Under a floor-cleaning robot, one of these on each side carries the brush deck's links and the squeegee arm. Measured forward (y) and up (z) from the floor below the drive axle, it hangs from a steel chassis plate whose underside is at z = 261. Two link pivots, M10 shoulder screws, sit at y = 105, z = 166 and 210; the arm turns at y = 58, z = 75 on a 12 mm pin in a collar bush 14 mm outside and 9 mm long, with a 1 mm collar. A 4 mm steel tie is welded to its outer face at y = 76 to 80, z = 85 to 149, and drive motors fill the room behind y = 38. If a tool snags, 360 N pulls fore and aft at the lowest pivot. The place is wet, and 600 are needed a year.

Three pivots must keep their places on one piece, the lowest of them 186 mm below the plate. I cut it from 8 mm S235, which welds straight to the chassis and is coated with it. The snag load bends it with 360 x 186 = 67 N m at the weld. The plate is 92 mm wide there, so the stress is only 6 MPa. Strength doesn't set the thickness: 8 mm is what the bush needs behind its collar, and it gives the M10 screws a useful thread.

The rear edge runs straight down at y = 43, 5 mm clear of the motors. The front edge slants back to a foot 28 mm wide, which leaves 8 mm of metal round the bush and still backs the whole tie. Laser cutting gives the outline. The two threads and the 14 mm seat are then tapped and reamed in one jig, so that the pivots line up from side to side.

The model, in build123d:

```python
"""Hanger. Carries the brush deck's links and the squeegee arm."""

from build123d import *

X = Vector(1, 0, 0)
Z = Vector(0, 0, 1)
DOWN = (Align.CENTER, Align.CENTER, Align.MAX)


def seat(at, axis=Z, across=None):
    """A place whose z runs along axis: out of the head, for a screw."""
    return Location(Plane(at, x_dir=across, z_dir=axis))


def raised(places, z):
    return [place * Pos(0, 0, z) for place in places]


THICK_STEEL = 8
PLATE_Z = 267
PLATE_T = 6
UNDER_Z = PLATE_Z - PLATE_T
BUSH_D = 14
LIFT_Y = 58
LIFT_Z = 75
LINK_Y = 105
LINK_Z = (166, 210)


def outline(*points, plane=Plane.XZ):
    """A closed outline; a corner given as (u, v, radius) is rounded."""
    with BuildSketch(plane) as sketch:
        with BuildLine():
            Polyline(*[p[:2] for p in points], close=True)
        make_face()
        for u, v, *radius in points:
            if radius:
                fillet(sketch.vertices().sort_by_distance((u, v, 0))[0], radius[0])
    return sketch.sketch.face()


def holes(places, d, depth, above=0):
    """Drills the part that is being built, down each place's z."""
    with Locations(*raised(places, above)):
        Cylinder(d / 2, depth + above, align=DOWN, mode=Mode.SUBTRACT)


HANGER_THREADS = [seat((THICK_STEEL, LINK_Y, z), X) for z in LINK_Z]
HANGER_SEAT = seat((THICK_STEEL, LIFT_Y, LIFT_Z), X)

with BuildPart() as hanger:
    extrude(outline((LIFT_Y - 15, UNDER_Z), (LIFT_Y - 15, LIFT_Z - 15, 12), (LIFT_Y + 13, LIFT_Z - 15, 12), (LINK_Y + 18, LINK_Z[0] - 12, 20), (LINK_Y + 30, UNDER_Z), plane=Plane.YZ), THICK_STEEL, dir=X)
    holes(HANGER_THREADS, 10, THICK_STEEL)
    holes([HANGER_SEAT], BUSH_D, THICK_STEEL)

result = hanger.part
```
